A wide screw cap closes a drinking-water jug, and this ring seals it.
- It lies under the cap's top in a groove 92 mm across inside and 100.4 mm outside. A bead 99.3 mm across, about 2 mm down, should keep it there when the cap is off.
- It seals on the neck's flat top, a land from 90 to 97.4 mm across. Closed, that land is 3.2 mm below the groove's floor; a stop in the cap ends the travel at 2.9 mm.
- The cap turns as it closes, so the ring is rubbed each time.
- A hand must close it easily: aim at well under 100 N of axial force.
- Water presses from inside at up to 0.1 bar.
- Food contact, cold water. Yearly need: 100,000.

A flat ring squeezed over the whole land would need some hundreds of newtons, so the seal is a lip that bends instead. The ring is silicone of 40 Shore A, compression moulded and parted at its back, which keeps flash off the lip.

The base is 1.6 mm thick and 100 mm outside, so it snaps behind the 99.3 mm bead. Its bore of 91.6 mm grips the groove's 92 mm inner wall.

The lip stands 4 mm high in all and bends 0.8 mm when the cap closes. It tapers from 1.5 mm at its root to 0.7 mm at its tip, which meets the land at 94.8 mm across, well inside both edges. It leans inward by 1.1 mm, toward the water, so pressure in the jug pushes it down on the land.

The model, in OpenSCAD:

```openscad
// Cap gasket. 40 Shore A. Its lip leans inward: it bends under a hand's torque, and the water presses it on the neck's land.

$fn = 360;

// base, and height over its lip
GASKET_RI = 46;
GASKET_RO = 50;
GASKET_T = 1.6;
GASKET_H = 4;

LIP_R = 47.4;
LIP_TIP = 0.7;
LIP_ROOT = 1.5;
LIP_LEAN = 1.1;

ARC_STEPS = 8;

function xy(p) = [p[0], p[1]];
function unit(v) = v / norm(v);

// The arc that rounds corner p, between its neighbours a and b.
function rounded(a, p, b, radius) =
    let (
        u = unit(a - p),
        v = unit(b - p),
        inward = unit(u + v),
        half = acos(u * v) / 2,
        centre = p + inward * radius / sin(half),
        middle = atan2(-inward[1], -inward[0]),
        sweep = (cross(u, v) < 0 ? 1 : -1) * (90 - half)
    )
    [for (i = [0 : ARC_STEPS])
        let (angle = middle + sweep * (2 * i / ARC_STEPS - 1))
        centre + radius * [cos(angle), sin(angle)]];

// A solid of revolution through points [radius, place along the axis]; a third number rounds that corner.
module turned(points) {
    n = len(points);
    outline = [
        for (i = [0 : n - 1])
            let (p = points[i])
            each len(p) == 3
                ? rounded(xy(points[(i + n - 1) % n]), xy(p), xy(points[(i + 1) % n]), p[2])
                : [p]
    ];
    rotate_extrude() polygon(outline);
}

bore = GASKET_RI - 0.2;
root = LIP_R + LIP_LEAN;

turned([
    [bore, 0],
    [GASKET_RO, 0],
    [GASKET_RO, -GASKET_T, 0.3],
    [root + LIP_ROOT / 2, -GASKET_T, 0.5],
    [LIP_R + LIP_TIP / 2, -GASKET_H],
    [LIP_R - LIP_TIP / 2, -GASKET_H],
    [root - LIP_ROOT / 2, -GASKET_T, 0.5],
    [bore, -GASKET_T, 0.3],
]);
```
